The fork of a small classroom forklift slides under pallets 50 mm wide and 30 mm deep, through a single opening 45 mm wide and 5 mm high, and lifts 50 g. It bolts to a flat carriage face with two M3 threads 16 mm apart, 17 mm above the carriage's lower pivots; the face is 8 mm ahead of them. At pick-up those pivots are 13.8 mm above the floor, and play in the linkage can drop the fork's tips by another 2 mm. Some users will want it hung higher. If the fork is blocked, one tip can see 5 N. Children handle it indoors, and every gram loads the lifting servo. 3,000 a year.

The opening is 5 mm high and the fork may sag by 2 mm, so little height is left for the tines. They are 1.5 mm aluminium 5052-H32 with their underside 11.3 mm below the pivots. That is 2.5 mm above the floor, with 0.5 mm left after the sag, and their tops are at 4 mm.

Three tines, 7.4 mm wide and 16 mm apart, span 39.4 mm of the 45 mm opening. They reach about 32 mm ahead of the back, enough for a 30 mm pallet. The tips taper to find the opening and are rounded. The piece is laser-cut, and all the tines are bent in one stroke, so they lie in one plane.

Six windows take about 1.4 g out of the back. The strip left under each lower window, above a tine, is 2.55 × 1.5 mm. With 5 N on one tip and each end of the strip taking half the twist, it sees about 60 MPa. Two columns of five holes, 5 mm apart, let the fork be hung up to 20 mm higher.

CAD program (CadQuery, mm):

```python
"""Fork."""

import math

import cadquery as cq

T = 1.5  # all sheet
BEND_R = 1.5  # inside radius, the least for 5052-H32
BEND = BEND_R + T  # from a sheet's outer face to the start of its bend
M3_HOLE = 3.3
FACE_X = -8  # the carriage's front face
FORK_SCREW_Y, FORK_SCREW_Z = 8, 17
FORK_W, FORK_TOP, FORK_BOTTOM, FORK_R = 45, 16.3, -6.8, 4.5
FORK_LUG_R = 4
FORK_HOLES, FORK_HOLE_PITCH = 5, 5
WINDOW_W, WINDOW_H, WINDOW_R, WINDOW_PITCH = 7.5, 8, 1.5, 10
TINES, TINE_PITCH, TINE_W, TINE_L = 3, 16, 7.4, 32
TINE_Z = -11.3  # underside
TINE_POINT, TINE_TIP_R, TINE_SHOULDER_R = 4.2, 0.8, 4

TINE_Y = [(k - (TINES - 1) / 2) * TINE_PITCH for k in range(TINES)]


def fork_back():
    """In y and z."""
    middle = (FORK_TOP + FORK_BOTTOM) / 2
    face = cq.Workplane("YZ", origin=(FACE_X, 0, 0))
    plate = (
        face.center(0, middle)
        .rect(FORK_W, FORK_TOP - FORK_BOTTOM)
        .extrude(-T)
        .edges("|X")
        .fillet(FORK_R)
    )
    roots = (
        face.pushPoints([(y, TINE_Z + 1.5 * BEND) for y in TINE_Y])
        .rect(TINE_W, BEND)
        .extrude(-T)
    )
    lugs = (
        face.pushPoints([(FORK_SCREW_Y, FORK_SCREW_Z), (-FORK_SCREW_Y, FORK_SCREW_Z)])
        .circle(FORK_LUG_R)
        .extrude(-T)
    )
    holes = (
        face.pushPoints(
            [
                (y, FORK_SCREW_Z - k * FORK_HOLE_PITCH)
                for y in (FORK_SCREW_Y, -FORK_SCREW_Y)
                for k in range(FORK_HOLES)
            ]
        )
        .circle(M3_HOLE / 2)
        .extrude(-T)
    )
    windows = (
        face.center(0, middle)
        .rarray(TINE_PITCH, WINDOW_PITCH, TINES, 2)
        .rect(WINDOW_W, WINDOW_H)
        .extrude(-T)
        .edges("|X")
        .fillet(WINDOW_R)
    )
    return plate.union(roots).union(lugs).cut(holes).cut(windows)


def fork_bend():
    """A quarter bend from the back's foot to a tine's root, centred on y = 0."""
    c = math.sqrt(0.5)
    return (
        cq.Workplane("XZ", origin=(FACE_X - BEND, TINE_W / 2, TINE_Z + BEND))
        .moveTo(0, -BEND)
        .threePointArc((BEND * c, -BEND * c), (BEND, 0))
        .lineTo(BEND_R, 0)
        .threePointArc((BEND_R * c, -BEND_R * c), (0, -BEND_R))
        .close()
        .extrude(TINE_W)
    )


def fork_tine():
    """In x and y."""
    root, tip, half = FACE_X - BEND, FACE_X - T - TINE_L, TINE_W / 2
    return (
        cq.Workplane("XY", origin=(0, 0, TINE_Z))
        .polyline([(root, -half), (root, half), (tip + TINE_POINT, half), (tip, 0), (tip + TINE_POINT, -half)])
        .close()
        .extrude(T)
        .edges("|Z")
        .edges(">>X[1]")
        .fillet(TINE_SHOULDER_R)
        .edges("|Z")
        .edges("<X")
        .fillet(TINE_TIP_R)
    )


fork, bend, tine = fork_back(), fork_bend(), fork_tine()
for y in TINE_Y:
    fork = fork.union(bend.translate((0, y, 0))).union(tine.translate((0, y, 0)))

result = fork
```
